In a small toy drone the flat battery slides lengthwise into an open cage and must neither rattle nor fall out in flight. Two of these pads, fixed under crossbars above it, press it down on the cage's floor with about 4 N in all. Each bar offers a flat face 3.4 mm along the battery and 20.6 mm across it, 8.85 mm above the floor. The battery is 20 mm wide, weighs 6.8 g and is nominally 7.5 mm thick, but may be anything from 7.2 mm new to 8.2 mm when swollen with age. Nothing hard may bear on its top face. It is pulled out for every charge, and 200,000 pads are needed a year.

A moulded spring finger would put a hard point on a soft battery, so the pad is foam, die-cut from self-adhesive sheet. The thickness follows from the gap. Over a 7.5 mm battery there is 1.35 mm, and a 2 mm pad is squeezed by a third. A 7.2 mm battery still squeezes it by 0.35 mm, and one swollen to 8.2 mm leaves it 0.65 mm, so it grips the thin one and gives way to the thick one.

At 3 x 17 mm the pad stays inside the bar's face and the battery's edges. Two pads have 102 mm² between them, so 4 N is a gentle 0.04 MPa. It is also some 60 times the battery's weight. The foam grade must give that pressure at a third's squeeze, which is to be tested. Corners are rounded to 0.5 mm.

The model, in CadQuery:

```python
"""Cell pad. Drawn at its free thickness. It still grips a cell of 7.2, and gives to one that has swollen to 8.2."""

import cadquery as cq

CELL_PAD = (3, 17, 2)
PAD_R = 0.5


def foam_pad(length, width, thickness):
    return (
        cq.Workplane("XY")
        .box(length, width, thickness, centered=(True, True, False))
        .edges("|Z")
        .fillet(PAD_R)
    )


result = foam_pad(*CELL_PAD)
```
